- Floor of a kitchen cupboard, for pots and pans: 500 N, spread.
- Depths are measured from the cabinet's front face.
- Two sides, 20 mm thick with upright grain, stand 1160 mm apart and run from depth 22 to 620 mm. Each has a housing for this part, 20.2 mm high and 8 mm deep, along its whole depth.
- A pine front rail, 1100 mm long, 40 mm high and 22 mm thick, covers the front edge; tops level.
- A back panel, 6 mm thick, stands on it with its front face at depth 607 mm and reaches 8 mm below the floor's top.
- The air swings between dry heating and steam.
- 300 needed each year.

Edge-glued pine with its grain from side to side does two jobs. It spans the 1160 mm along its strong direction, and in depth it swells and shrinks with the sides, about 6.6 mm over 598 mm, so the housings can be glued.

The board is 1175 x 598 x 20 mm. Each end enters its housing by 7.5 mm and leaves 0.5 mm for glue and tolerance. With 250 N at each end, the bearing pressure is only 0.06 MPa.

By itself the board would sag about 2.6 mm under 500 N. The front rail, fixed with four 8 mm dowels into the front edge, brings that below 2 mm.

The back panel stands in a groove 6.35 mm wide and 8 mm deep, cut along the full length of the upper face. It leaves 12 mm of board below and a lip of about 6.6 mm behind. The upper face is the only one that needs routing.

CAD program (FreeCAD, mm):

```python
"""Bottom. Its upper face is z = 0; y runs back from its front edge, which lies at depth 22 mm."""

import FreeCAD as App
import Part
from FreeCAD import Vector

WIDTH = 1200
DEPTH = 620
BOARD = 20  # sides, bottom, back rail and fronts
FRAME = 22  # stiles, middle and bottom rails, and shelf
INSIDE = WIDTH - 2 * BOARD
SIDE_W = DEPTH - FRAME
END_PLAY = 0.5
GROOVE_W, GROOVE_D = 6.35, 8
BACK_LIP = 7
BACK_Y = DEPTH - BOARD + BACK_LIP
HOUSED_L = INSIDE + 2 * (GROOVE_D - END_PLAY)  # bottom and back
DOWEL_D = 8
EDGE_BORE = 20
BOTTOM_DOWELS = [300 * (k - 1.5) for k in range(4)]

groove = Part.makeBox(
    HOUSED_L, GROOVE_W, GROOVE_D, Vector(-HOUSED_L / 2, BACK_Y - FRAME, -GROOVE_D)
)
bores = [
    Part.makeCylinder(DOWEL_D / 2, EDGE_BORE, Vector(x, 0, -BOARD / 2), Vector(0, 1, 0))
    for x in BOTTOM_DOWELS
]

bottom = Part.makeBox(HOUSED_L, SIDE_W, BOARD, Vector(-HOUSED_L / 2, 0, -BOARD))
bottom = bottom.cut([groove] + bores)

result = bottom
Part.show(result)
```
